- Links the mode knob of a hammer drill to a sleeve inside the greased gearbox. Half a turn must push the sleeve 14 mm along the barrel.
- Datum: the barrel axis; distances outward along the knob's axis, which crosses it at 90°.
- Gearbox boss: 24 mm bore, out to 42.3. No grease may leak past.
- Outer shell: a wall from 42.5 to 45 with a 12.5 mm hole.
- Knob: underside at 45.3, with a socket 12.1 mm round and 9.1 mm across flats, 4.7 mm deep; held by an M4 screw.
- Sleeve: its rear edge lies between 31 and 34.7, and starts 4.5 mm behind the knob's axis.
- The sleeve pushes back with 67 to 90 N, and up to 130 N when teeth meet end on.
- 20,000 are made each year.

A pin 7 mm off centre moves 14 mm in half a turn. It is a bought 5 mm dowel, pressed 5.5 mm deep into the inner face, with 4.5 mm standing out to reach the sleeve's edge. At 130 N on its tip it bends with about 48 MPa. With the pin's edge touching the sleeve, the rest position comes out 4.5 mm behind the axis, as asked.

The disc is 23.9 mm in the 24 mm bore. Its groove, 20.8 mm at the root, squeezes a 2 mm O-ring by 20%. The pin's hole passes under that groove and leaves 0.9 mm of metal.

A 12 mm neck goes through the shell, and the shoulder behind it keeps the cam from coming out. Two flats 9 mm apart drive the knob, and an M4 thread in the end holds it.

It is small, round and lightly loaded, so I turn it from free-cutting steel 11SMnPb30, mill the flats and ream the pin's hole.

The part in CadQuery (millimetres):

```python
"""Selector cam."""

import cadquery as cq

GAP = 0.3
PIN_GRIP = 0.03
KNOB_FLOOR = 45
ECCENTRIC = 7
CAM, CAM_GROOVES, CAM_FLATS, CAM_PIN_D, CAM_PIN_DEPTH = [(35.2, 11.5), (35.7, 11.95), (42.3, 11.95), (42.3, 6), (50, 6)], [(37.6, 40.3, 10.4)], 9, 5, 5.5
PITCH = {4: 0.7, 5: 0.8, 8: 1.25}


def along_z(z0, z1, d, x=0, y=0):
    return cq.Workplane("XY", origin=(x, y, z0)).circle(d / 2).extrude(z1 - z0)


def tapped(top, d, depth):
    """A blind thread, with its drilled lead."""
    return along_z(top - depth, top, d).union(along_z(top - depth - 3 * PITCH[d], top, d - PITCH[d]))


bottom, top = CAM[0][0], CAM[-1][0]

cam = (
    cq.Workplane("XZ")
    .polyline([(0, bottom), *((r, z) for z, r in CAM), (0, top)])
    .close()
    .revolve(360, (0, 0, 0), (0, 1, 0))
)

for a, b, r in CAM_GROOVES:
    cam = cam.cut(cq.Workplane("XY", origin=(0, 0, a)).circle(60).circle(r).extrude(b - a))

flats = (
    cq.Workplane("XY", origin=(0, 0, KNOB_FLOOR + GAP))
    .pushPoints([(0, s * (CAM_FLATS / 2 + 7) / 2) for s in (-1, 1)])
    .rect(14, 7 - CAM_FLATS / 2)
    .extrude(55 - KNOB_FLOOR - GAP)
)
cam = cam.cut(flats).cut(tapped(top, 4, 9))

for lead in (0, 0.5):
    cam = cam.cut(along_z(bottom, bottom + CAM_PIN_DEPTH + lead, CAM_PIN_D - PIN_GRIP - 0.34 * lead, x=ECCENTRIC))

result = cam
```
